Between the alumina insulator and the metal end plate of a vacuum capacitor, this part closes the vacuum wall and carries 70 A at 13.56 MHz. Taking the insulator's flat end as datum, that end is a ring of 70 mm bore and 80 mm outside with 0.3 mm chamfers; the plate's lip, 71.2 mm across, lies 19.1 mm above it, and a plug 69.5 mm in diameter reaches 3 mm down from the lip. Both joints are brazed in one furnace run with 0.05 mm of filler, after which the part must follow a ceramic that shrinks only about 0.2 mm in radius; it then bears atmospheric pressure and 410 N along its axis, clears a 55 mm bellows inside, and is made 3,000 times a year.

The wall has to conduct, hold vacuum and give way as the joint cools. Soft oxygen-free copper does all three.

The straight part is 72 mm outside with a 69.6 mm bore, which leaves 0.1 mm on the diameter for filler around the plug. Its wall is 1.2 mm: thin enough to yield with the ceramic, yet the 410 N gives only 410 / 267 = 1.5 N/mm².

Run straight down, that wall would overhang the insulator's 70 mm bore. So the last 7 mm flares at 14° with a 1.5 mm wall, and the foot lands between 72.4 and 75.5 mm, wholly on the flat. The outer knee has a 10 mm radius.

Height is 19 mm, the space less two films of filler. The shape only opens toward its mouth, so it spins over a plain former and comes off freely. Facing and boring then set the length and the plug's seat, with a 0.3 mm lead-in.

CAD program (build123d, mm):

```python
"""Upper collar, drawn upside down: the plate's end lies on z = 0, and the flared foot at z = 19 faces the insulator."""

from math import cos, radians, tan
from build123d import *

EDGE = 0.3
COLLAR_D = 72
UPPER_COLLAR_H = 19
FLARE_H, FLARE_ANGLE, FLARE_R = 7, 14, 10
COLLAR_WALL, COLLAR_BORE = 1.5, 69.6
FLARE_SLOPE = tan(radians(FLARE_ANGLE))
FOOT_R = COLLAR_D / 2 + FLARE_H * FLARE_SLOPE
FOOT_INNER_R = FOOT_R - COLLAR_WALL / cos(radians(FLARE_ANGLE))


def rims(part, z, *diameters):
    """The round edges of these diameters at height z."""
    circles = part.edges().filter_by(GeomType.CIRCLE).filter_by_position(Axis.Z, z - 0.01, z + 0.01)
    return [e for e in circles if any(abs(2 * e.radius - d) < 0.01 for d in diameters)]


height = UPPER_COLLAR_H

knee = height - FLARE_H
with BuildPart() as part:
    with BuildSketch(Plane.XZ) as wall:
        Polygon((COLLAR_BORE / 2, 0), (COLLAR_D / 2, 0), (COLLAR_D / 2, knee), (FOOT_R, height), (FOOT_INNER_R, height),
                (COLLAR_BORE / 2, height - (FOOT_INNER_R - COLLAR_BORE / 2) / FLARE_SLOPE), align=None)
        fillet(wall.vertices().sort_by_distance((COLLAR_D / 2, knee))[0], FLARE_R)
    revolve(axis=Axis.Z)
    chamfer(rims(part, 0, COLLAR_BORE), EDGE)

result = part.part
```
